A drone's arm folds about this pin, and in flight the pin holds the arm down against the rotors' thrust.

Requirements, measured from the middle of the hinge:
- The aluminium fork has cheeks from 15 to 21 mm on each side, reamed 6 mm.
- The arm turns on two polymer bushes, bore 6, from 8.9 to 14.9 mm on each side.
- Worst load is 4.3 kN across the pin, shared equally by the bushes.
- The arm swings 75 degrees by hand, a few times a day.
- The pin must not work its way out, and must come out for service from either side.
- Outdoors, in spray.
- 240 a year.

Each end carries 2.15 kN from a bush to a cheek whose centres lie 6.1 mm apart, so bending decides, not shear. The pin is 42 mm long, flush with the cheeks, and tapped M4 to 10 mm depth at each end for a screw whose head retains it.

That makes it hollow where it is loaded. At the bottom of the thread about 12.4 N m acts on 16.6 mm³, or 750 MPa. Soft stainless would bend, so I use 420, hardened to 48 HRC. It still resists spray once passivated.

It is turned from bar, hardened, then ground to 5.96 mm, which leaves 0.04 mm of play in a 6 mm bore and a smooth face for the polymer. Chamfers of 0.3 mm lead it through the bushes.

The part in CadQuery (millimetres):

```python
"""Pivot pin."""

import cadquery as cq

BLOCK_W = 42
PIVOT_D = 6
PIVOT_PLAY = 0.04
END_THREAD = 10

result = (
    cq.Workplane("XY")
    .circle((PIVOT_D - PIVOT_PLAY) / 2)
    .extrude(BLOCK_W / 2, both=True)
    .edges("%CIRCLE")
    .chamfer(0.3)
)
bores = (
    cq.Workplane("XY")
    .pushPoints([(0, 0)])
    .circle(4 / 2)
    .extrude(END_THREAD)
)
result = result.cut(bores.translate((0, 0, -BLOCK_W / 2))).cut(
    bores.translate((0, 0, BLOCK_W / 2 - END_THREAD))
)
```
